A battery pack lies loose in its bay in a robot vacuum cleaner and must neither rattle nor be crushed.
- The pack measures 134 x 38 x 38 mm and weighs 0.4 kg. Its long edges are rounded, which leaves a flat 19 mm wide above and below.
- Below it 1.4 mm are left to the floor of a recess in the bottom cover, above it 1.5 mm to the bay's roof. The recess is 111 x 31 mm with corners of 3.5 mm radius, lies under the pack's middle and is 0.4 mm deep; beside it only 1 mm is left. The gaps below and above the pack vary by a few tenths with the mouldings.
- The same piece should serve above and below, glued to the housing, not to the pack, so that the pack can be changed.
- Jolts reach about 10 g when the robot drops off a sill.
- Needed: 200,000 a year, at the lowest price.

Gaps that vary by tenths call for something soft and thicker than the gap. A 2 mm foam sheet is squeezed by 0.6 mm below and 0.5 mm above, so it still presses when the mouldings run large, and doesn't go solid when they run small.

The pad is 110 x 30 mm. That keeps it inside the pack's outline with 12 mm to spare at each end and 4 mm at each side, so above the pack it needs no exact placing. Below, the recess leaves it 0.5 mm all round and shows where it goes; it must lie flat in there, for on the recess's edge it would be squeezed by 1 mm instead of 0.6 mm. A 10 g jolt puts 0.4 x 98 = 39 N on the flat of 110 x 19 mm, or 19 kPa; the foam's grade is to be chosen for that.

Die cutting from sheet with an adhesive back is the cheapest way to make a flat piece, and needs only a steel-rule die. Corners of 3 mm radius resist peeling.

The model, in CadQuery:

```python
"""Battery pad."""

import cadquery as cq

thick = 2

result = cq.Workplane("XY").rect(110, 30).extrude(thick).edges("|Z").fillet(3)
```
